A small rope winch hangs under the ceiling of a dusty pellet store. This part forms the floor and both ends of its enclosure. The datum is where the rope leaves, on the floor's outer face; x runs along the box, y to the front, z up.

- The winch fills x −85 to 130, y −76.25 to 25, z 4 to 168.5. It hangs from above, so this part carries none of it.
- A back panel stands at y −80 to −78.5; its top folds forward at z 168.5.
- The lid slips over the front: inside faces at x −90.5 and 135.5, z −0.5. Foam in it begins at y 25.5 and should be pressed 1 mm.
- Lid screws: M4 at both ends, y 15, z 65 and 130.
- A rope guide with a 23 mm neck passes the floor at the datum, and moves slightly under load; it must not touch.
- M16 cable gland in the +x end, y −55, z 50.
- Light; 300 a year.

Floor and ends carry no winch load, so thin sheet is enough. One strip of 1.5 mm 5052, folded up at both ends, gives all three walls without a seam in the floor. The bends have a 6 mm outside radius.

It's 225 mm long outside, which leaves 0.5 mm to the lid at each end. The front rim stands at y 26.5, 1 mm into the lid's foam. The ends stop at 168.5 mm, under the back panel's folded top, and the panel is welded on before powder coating.

The guide's hole is 26 mm, so its neck has 1.5 mm all round and can't push on the floor; a separate seal closes the gap. An M4 thread would have only two turns in this sheet, so the lid's screw holes are 5.4 mm, for pressed-in clinch nuts. The gland's hole is 16.2 mm.

The model, in CadQuery:

```python
"""Hoist box."""

import cadquery as cq

SHEET_T = 1.5
BOX_L = 225
BOX_H = 170
BOX_D = 110
BOX_X = 22.5
BOX_BACK = -80
BOX_R = 6
BOX_GLAND = (-55, 50)
BOX_SCREW_Y = 15
BOX_SCREWS_Z = (65, 130)
TAPE_T = 2
BOX_FRONT = BOX_BACK + BOX_D
BOX_RIM = BOX_FRONT - SHEET_T - TAPE_T
GUIDE_HOLE = 26

BOX_SCREWS = [(BOX_SCREW_Y, z) for z in BOX_SCREWS_Z]


def box_band(start, end):
    """Floor and ends of the hoist's box; it runs along y from start, where its panel is welded on."""
    t, width, high = SHEET_T, abs(end - start), BOX_H - SHEET_T
    middle = (BOX_X, (start + end) / 2, 0)
    inside = (
        cq.Workplane("XY", origin=middle)
        .workplane(offset=t)
        .box(BOX_L - 2 * t, width, high - t, centered=(True, True, False))
        .edges("|Y and <Z")
        .fillet(BOX_R - t)
    )
    return (
        cq.Workplane("XY", origin=middle)
        .box(BOX_L, width, high, centered=(True, True, False))
        .edges("|Y and <Z")
        .fillet(BOX_R)
        .cut(inside)
        .edges("|X and >Z and <Y")
        .fillet(t)
    )


guide_hole = cq.Workplane("XY").circle(GUIDE_HOLE / 2).extrude(SHEET_T)
entry = (
    cq.Workplane("YZ", origin=(BOX_X + BOX_L / 2, 0, 0))
    .pushPoints([BOX_GLAND])
    .circle(16.2 / 2)
    .extrude(-SHEET_T)
)
screws = (
    cq.Workplane("YZ", origin=(BOX_X, 0, 0))
    .pushPoints(BOX_SCREWS)
    .circle(5.4 / 2)
    .extrude(BOX_L / 2, both=True)
)

result = box_band(BOX_BACK + SHEET_T, BOX_RIM).cut(guide_hole).cut(entry).cut(screws)
```
